- Job: on each side of a tilting foot support, this part lets the nurse set the ankle angle and clamp it by hand. It is fixed to the leg rod; the foot bracket turns against it.
- Centre: welded on a 12 mm round boss, which is the tilt axis.
- Clamp: an M6 screw in the bracket, parallel to that axis and 21 mm from it, passes through this part to a knob. A 10 mm spacer bears on the outside.
- Inside face: a rubber washer of 58 mm diameter, backed by the bracket's ear.
- Travel: 138°. With the foot folded, the screw stands 41° above the line from axis to knee; it moves up and over, away from the knee. The travel must end positively both ways.
- Holding moment: 1.5 N m per side, from foot and support.
- Wiped with disinfectant; 2,400 a year.

The rubber needs a flat face behind all of it, so this is a disc, 62 mm across for the 58 mm washer. Laser-cut 3 mm S235 is flat enough, welds to the boss and is then chromed.

A curved slot at 21 mm radius lets the clamp screw pass at every angle. It is 6.6 mm wide for the M6 screw. The slot's centreline is shortened by 0.8° at each end, which takes up the 0.3 mm clearance, so the screw meets the ends after exactly 138°. No separate stop is needed.

With friction of about 0.5 on the rubber, holding 1.5 N m at 21 mm takes 1.5 / (0.5 × 0.021) = 143 N, which a hand knob on M6 gives easily.

Outside the slot 6.7 mm of metal remain, and 11.6 mm between slot and centre hole. That hole is 12.2 mm, a slip fit for welding.

The part in CadQuery (millimetres):

```python
"""Ankle disc."""

from math import cos, degrees, radians, sin
import cadquery as cq

CLEAR = {3: 3.4, 4: 4.5, 5: 5.5, 6: 6.6}  # clearance holes
DISC_D = 62
DISC_T = 3
CLAMP_R = 21
CLAMP_A = 41
ANKLE_SWING = 138


def polar(radius, angle):
    return radius * cos(radians(angle)), radius * sin(radians(angle))


slack = degrees(0.3 / CLAMP_R)
start = CLAMP_A + slack
end = CLAMP_A + ANKLE_SWING - slack
inner = CLAMP_R - CLEAR[6] / 2
outer = CLAMP_R + CLEAR[6] / 2

result = (
    cq.Workplane("XY")
    .circle(DISC_D / 2)
    .circle(6.1)
    # curved clamp slot with round ends
    .moveTo(*polar(outer, start))
    .threePointArc(polar(outer, (start + end) / 2), polar(outer, end))
    .tangentArcPoint(polar(inner, end), relative=False)
    .threePointArc(polar(inner, (start + end) / 2), polar(inner, start))
    .tangentArcPoint(polar(outer, start), relative=False)
    .close()
    .extrude(DISC_T)
)
```
